The saddle bracket of a 15 t floor jack has a top plate and two 20 mm cheeks, all structural steel, and needs a front piece that ties the cheeks together. From the axis of the arm's pin, the top's underside is 49 mm up. The cheeks' inner faces are 133 mm apart; their front edges stand 85 mm ahead, run down to 46 mm below the axis and then slope back. Each cheek holds a 40 mm link stud, 14 mm ahead and 80 mm below. A link pushes on each stud with up to 84 kN, 23 mm outboard of the cheek's middle, and so twists the cheek. The arm's nose turns inside, 42 mm in radius; at full lift the lower edge of the arm's cheeks runs down from the nose's front, almost upright, and is still 37 mm ahead of the axis at 64 mm below it. The front wheels come within 93 mm ahead of the axis. Build rate: 1,000 a year.

Each link force twists its cheek with 84 kN × 23 mm = 1.9 kNm, and does so low down, at the studs. A flat front would end well above them, so the plate turns under and reaches back towards them.

It is one piece of 6 mm S355, laser cut, bent once on a press brake and welded to cheeks and top. The straight part is 83 mm long. A 60° bend with a 14 mm inner radius, over twice the thickness, leads into a 30 mm lip that ends about 15 mm from the studs' shanks. The lip's inner face stays about 75 mm from the pin's axis, well outside the arm's nose. What limits its length is the lower edge of the arm's cheeks, which at full lift comes within about 6 mm of the lip's end. A 36 mm lip would end about 9 mm from the shanks, but only 1.4 mm from the arm. Bending and welding tolerances can use that up, and the arm would then strike the lip under load.

The width is 133 mm, the gap between the cheeks. Set with its outer face 83 mm ahead of the axis, the plate lies 2 mm behind the cheeks' edges, which leaves a corner for the weld and 10 mm to the wheels.

The part in FreeCAD (millimetres):

```python
"""Bracket front.

X runs down from the top's underside, 49 mm above the pin's axis. Z runs forward from
the plate's inner face, 77 mm ahead of that axis. Y = 0 is midway between the cheeks.
"""

from math import cos, radians, sin, tan

import FreeCAD as App
import Part
from FreeCAD import Vector

BRACKET_X = 66.5
BRACKET_RISE = 49
BRACKET_DROP = 46
FRONT_T, FRONT_R, FRONT_BEND, FRONT_LIP = 6, 14, 60, 30  # the front turns under, to brace the studs, and ends clear of the raised arm
FRONT_L = BRACKET_RISE + BRACKET_DROP - round((FRONT_R + FRONT_T) * tan(radians(FRONT_BEND / 2)))


def bend_point(radius, angle, along=0):
    """The XZ point at an angle round the bend, then along its tangent."""
    a = radians(angle)
    return Vector(
        FRONT_L + radius * sin(a) + along * cos(a),
        -BRACKET_X,
        -FRONT_R + radius * cos(a) - along * sin(a),
    )


outer_r = FRONT_R + FRONT_T

outer_start = Vector(FRONT_L, -BRACKET_X, FRONT_T)
outer_end = bend_point(outer_r, FRONT_BEND)
inner_start = Vector(FRONT_L, -BRACKET_X, 0)
inner_end = bend_point(FRONT_R, FRONT_BEND)

outer_bend = Part.Arc(outer_start, bend_point(outer_r, FRONT_BEND / 2), outer_end).toShape()
lip = Part.makePolygon([
    outer_end,
    bend_point(outer_r, FRONT_BEND, FRONT_LIP),
    bend_point(FRONT_R, FRONT_BEND, FRONT_LIP),
    inner_end,
])
inner_bend = Part.Arc(inner_end, bend_point(FRONT_R, FRONT_BEND / 2), inner_start).toShape()
plate = Part.makePolygon([
    inner_start,
    Vector(0, -BRACKET_X, 0),
    Vector(0, -BRACKET_X, FRONT_T),
    outer_start,
])

profile = Part.Wire([outer_bend] + lip.Edges + [inner_bend] + plate.Edges)
front = Part.Face(profile).extrude(Vector(0, 2 * BRACKET_X, 0))

result = front
Part.show(result)
```
